A gloved hand latches a stove door with this part, using up to 60 N, and it must draw the door in over the last 5 mm against a rope seal. It must stay latched without a spring. From its pivot, a 6 mm level pin, the door's front face is 8 mm forward and its back 7 mm behind. It works in a slot in the door 14 mm wide, from 25 mm below the pivot to 31 above. On the stove, a plate 5 mm thick has its rear face 20.3 mm behind the pivot and a window 12 mm wide, from the pivot's level to 32 mm below. The grip lifts 35 degrees to release. The seal pulls with up to 600 N. Each of the 2,000 stoves a year has one.

Grip, hub and hook make one flat shape 10 mm thick, which suits investment-cast steel with a reamed 6.2 mm bore. It is tumbled and blackened.

The hook passes the 12 mm window with 1 mm each side and rises 13 mm behind the plate. Its tip has a ramp and swings in an arc, so it catches with the door 5 mm out and draws it home. Latched, it bears close to the pivot's level, where friction and the hanging grip hold it. At its 7 mm root, 600 N at about 6 mm gives 600 × 6 / (10 × 7² / 6) = 44 MPa.

The grip is cranked forward and reaches 113 mm below the pivot, with 33 to 40 mm behind it for gloved fingers. A 7 mm stud on one flank rests on the door and keeps that room. Lifted 35 degrees, the hook's heel meets the slot's lower end. The hub is 12.5 mm wide, to stay central in the slot.

The model, in CadQuery:

```python
"""Lever."""

import cadquery as cq
from math import cos, radians, sin, tan

DRAFT = 1.5
SLOPE = tan(radians(DRAFT))
FACE_Y = 210
DOOR_HALF = 298
DOOR_Y, DOOR_T, BEVEL = 224, 15, 4
SEAM = 26
PIN_PLAY = 0.2
SHIM = 1  # under the hinges and the keeper; 0 to 2 are fitted, to set the squeeze of the door rope
LEVER_X = 279
LEVER_T = 10
HUB_W = 12.5
SLOT_Z = (425, 481)
GRIP_LINE = [(-5, 28), (-10, 28), (-10, 15), (-53, -9), (-56, -113), (-48, -113), (-41, -29), (-28, -19), (-6, -19)]  # from the pivot
PIVOT_Y = 231
PIVOT_Z = 450
PIVOT_D = 6
LIFT = 35
HOOK_T, HOOK_H, HOOK_RAMP = 7, 13, (1.5, 5)  # it catches 5 from shut
STUD_D, STUD_L, STUD_DROP = 7, 6, 14.5  # the lever's rest, on its left flank
KEEPER_T = 5


def flange(x):
    """How far in front of the stove's middle the casting lies that carries the keeper, the plate with the window, at x to the side; its face slopes back by the draft."""
    return FACE_Y - (x - DOOR_HALF + SEAM) * SLOPE


def lever_casting():
    """Cranked grip with a ramped hook; its stud rests on the door when the grip is down, and the hook's heel meets the slot's end when it is up."""
    face = PIVOT_Y - flange(LEVER_X + LEVER_T / 2) - SHIM
    slot_end = SLOT_Z[0] - (DOOR_T - BEVEL) * SLOPE - PIVOT_Z
    heel = (PIVOT_Y - DOOR_Y) * sin(radians(LIFT)) + slot_end * cos(radians(LIFT))
    hook = [(2, heel), (face + 1, heel), (face + HOOK_T, -5), (face + HOOK_T, HOOK_H - HOOK_RAMP[1]), (face + HOOK_T - 2, HOOK_H),
            (face + HOOK_RAMP[0], HOOK_H), (face, HOOK_H - HOOK_RAMP[1]), (face, -1), (face - KEEPER_T - 4, -1), (7, 7)]
    body = cq.Workplane("YZ").polyline(GRIP_LINE + hook).close().extrude(LEVER_T / 2, both=True)
    for (u, v), r in zip(GRIP_LINE, (2, 2, 6, 4, 3, 3, 14, 14, 6)):
        body = body.edges(cq.selectors.NearestToPointSelector((0, u, v))).fillet(r)
    body = body.faces("|X").edges().chamfer(0.8)
    hub = cq.Workplane("YZ").circle(PIVOT_D).extrude(HUB_W / 2, both=True)
    stud = (
        cq.Workplane("YZ")
        .center(PIVOT_Y - DOOR_Y - DOOR_T - STUD_D / 2, -STUD_DROP)
        .circle(STUD_D / 2)
        .extrude(-(LEVER_T / 2 + STUD_L))
    )
    return body.union(hub).union(stud)


pivot_bore = cq.Workplane("YZ").circle((PIVOT_D + PIN_PLAY) / 2).extrude(HUB_W, both=True)

result = lever_casting().cut(pivot_bore)
```
